Close the outer strip of a robot's rear end, between the boom lift's bracket and the side of the body. Each machine has one strip at the left and its mirror image at the right, so 40 a year.

y is measured from the machine's middle, z from the lower edge of the covers.

The bracket projects rearward and fills y up to 533 over almost the full height. From 30 behind the cover, the flags of its two pins reach y = 537, and the heads of their screws 542. The cover must come off without touching it. The deck's underside is at z = 413. The body's side runs from y = 675 at the deck to 748 at z = 338, then to 810 at z = 0. A wheel arm, its steering motor and its cables need the corner free beyond y = 724, up to z = 240. The arm's hood laps over the cover from y = 666 outward, up to z = 289 and 2.8 to the rear of it, and is taken off first.

M5 threads wait in the frame at y = 552, z = 52 and 393. Motor drivers behind give off heat; they are sealed themselves. Expect rain, washing and spray.

Nothing here carries load, so the cover should be light, cheap and proof against spray. I cut it by laser from 2 mm aluminium 5052-H32 and powder coat it.

I keep it flat. The same blank turned over then fits the other side, and one drawing covers all 40 a year.

The inner edge stands at y = 536, 3 clear of the bracket, but the heads of the pins' screws reach 6 past that edge, so the panel doesn't pull straight off. With the arm's hood off, draw it back 15, move it 8 outward, and it passes the heads with 2 to spare. The outer edge follows the body's slope. Below z = 245 it steps in to y = 715, which leaves the arm's corner open.

Two 5.5 holes match the frame's threads, 16 from the inner edge. Near the top, four slots of 105 x 14 at a pitch of 27 let warm air out, about 57 cm² in all. Rain can enter through them, which is acceptable only because the drivers are sealed.

The model, in CadQuery:

```python
"""Rear corner."""

import cadquery as cq

CLEAR = {3: 3.4, 4: 4.5, 5: 5.5, 6: 6.6, 8: 9, 10: 11, 12: 13.5, 16: 17.5}  # clearance holes
RAIL_TUBE = (60, 100, 4, 8)
BOOM_TUBE = (40, 40, 3, 6)
BAR = BOOM_TUBE[0]
SKIN = 2  # all covers
FRAME_END = 823
FRAME_Z = 1187
DECK_Z = 1598
DECK_Y = 675
END_SCREW_Y = 552
CREASE, SILL_Y, SILL_Z = (748, 1523), 810, FRAME_Z - SKIN
BODY_END = FRAME_END + SKIN
ARM_NOTCH = (585, 715, 1430)  # x in the sides, y in the ends, top
BRACKET_GAP = 3  # the rear is three panels, which come off past the link brackets
LOUVRE, LOUVRE_AT, LOUVRE_PITCH = (105, 14), (650, 1508), 27
LINK_Y = 500
FORK_W = 66


def side_y(z):
    return SILL_Y - (z - SILL_Z) * (SILL_Y - CREASE[0]) / (CREASE[1] - SILL_Z)


def end_outline():
    """(y, z) of the left half of an end panel, from its top down."""
    return [(DECK_Y, DECK_Z), CREASE, (side_y(ARM_NOTCH[2]), ARM_NOTCH[2]), ARM_NOTCH[1:], (ARM_NOTCH[1], SILL_Z)]


def make_rear_corner():
    """The left one; the right one is the same sheet turned over.
    Here z is counted from the ground, so the covers' lower edge is at 1185; the outer face is at x = -825."""
    edge = LINK_Y + FORK_W / 2 + BRACKET_GAP
    panel = (
        cq.Workplane("YZ", origin=(-BODY_END, 0, 0))
        .polyline(end_outline() + [(edge, SILL_Z), (edge, DECK_Z)])
        .close()
        .extrude(SKIN)
    )
    louvres = (
        cq.Workplane("YZ", origin=(-BODY_END, *LOUVRE_AT))
        .rarray(1, LOUVRE_PITCH, 1, 4)
        .slot2D(*LOUVRE)
        .extrude(SKIN)
    )
    screws = (
        cq.Workplane("YZ", origin=(-BODY_END, 0, 0))
        .pushPoints([(END_SCREW_Y, FRAME_Z + RAIL_TUBE[1] / 2), (END_SCREW_Y, DECK_Z - BAR / 2)])
        .circle(CLEAR[5] / 2)
        .extrude(SKIN)
    )
    return panel.cut(louvres).cut(screws)


result = make_rear_corner()
```
